A level cross bar, 14 mm square, joins two legs of a spraying drone and carries a spray boom; this piece connects one bar end to one leg. The leg is an 18 mm carbon tube with a 1.5 mm wall, leaning 20 degrees from upright in the plane square to the bar; seen from the leg along the bar, its top leans to the left. The bar's end face stands 13 mm from the leg's axis and has an M5 thread; in line with it, a 6.1 mm hole crosses the leg. Somebody walking into the boom can load the joint sideways with about 70 N. The boom's fork begins 30 mm from the leg's axis, and the tube must not be crushed in assembly. Spray and fertiliser reach it. Quantity: 200 a year.

The leg leans but the bar is level, so the collar's square pocket is turned 20 degrees against its bore. Printing in PA12 makes that turn for nothing, and 200 a year would not pay for a mould.

The collar is 40 mm high round the leg, with 0.2 mm of play. A 24 mm boss reaches 19 mm toward the bar, so the bar's end sits 6 mm deep in its pocket and cannot twist. This stays 11 mm clear of the fork.

A bolt pulled tight through a thin tube would crush it. I use a shoulder screw, 6 mm thick and 25 mm long, through collar and leg. The collar's outer face lies 12 mm from the leg's axis and the bar 13 mm on the other side: exactly 25 mm. The shoulder therefore seats on the bar, and the screw locates the leg without squeezing it.

The model, in FreeCAD:

```python
"""Leg collar A: z runs up the leaning leg, and the bar lies toward +y. The bar's other end takes the mirror image."""

import FreeCAD as App
import Part
from FreeCAD import Vector

LEAD_IN = 0.6
SHOULDER = (25, 9.5, 4.5)  # screw ISO 7379, 6 x 25: shoulder, thread M5, head
LEG_Y = 70
SPLAY = 20
LEG_D = 18
SLEEVE_D = 24
BAR_W = 14
BAR_L = 114
COLLAR_H = 40
COLLAR_REACH = 19
BAR_END = LEG_Y - BAR_L / 2  # from a leg's axis
COLLAR_FACE = SHOULDER[0] - BAR_END
PRINT_PLAY = 0.2
Y = Vector(0, 1, 0)
Z = Vector(0, 0, 1)


def rod(at, way, d, length):
    return Part.makeCylinder(d / 2, length, at, way)


def lead_in(at, way, d):
    """The chamfer at the mouth of a bore."""
    return Part.makeCone(d / 2 + LEAD_IN, d / 2 - LEAD_IN, 2 * LEAD_IN, at, way)


side = 1

p = Part.makeCylinder(SLEEVE_D / 2 - 0.5, COLLAR_H, Vector(0, 0, -COLLAR_H / 2))
p = p.makeChamfer(0.8, [e for e in p.Edges if isinstance(e.Curve, Part.Circle)])
p = p.fuse(rod(Vector(0, -side * COLLAR_FACE, 0), Y * side, SLEEVE_D, COLLAR_FACE + COLLAR_REACH))
p = p.removeSplitter()
p = p.cut(rod(Vector(0, 0, -COLLAR_H), Z, LEG_D + PRINT_PLAY, 2 * COLLAR_H))
for s in (-1, 1):
    p = p.cut(lead_in(Vector(0, 0, s * COLLAR_H / 2), Z * -s, LEG_D + PRINT_PLAY))
p = p.cut(rod(Vector(0, -SLEEVE_D, 0), Y, 6 + PRINT_PLAY, 2 * SLEEVE_D))
slot_w = BAR_W + PRINT_PLAY
slot = Part.makeBox(
    slot_w,
    BAR_W,
    slot_w,
    Vector(-slot_w / 2, side * (BAR_END + BAR_W / 2) - BAR_W / 2, -slot_w / 2),
)
p = p.cut(slot.rotated(Vector(0, 0, 0), Y, SPLAY))

result = p.removeSplitter()
Part.show(result)
```
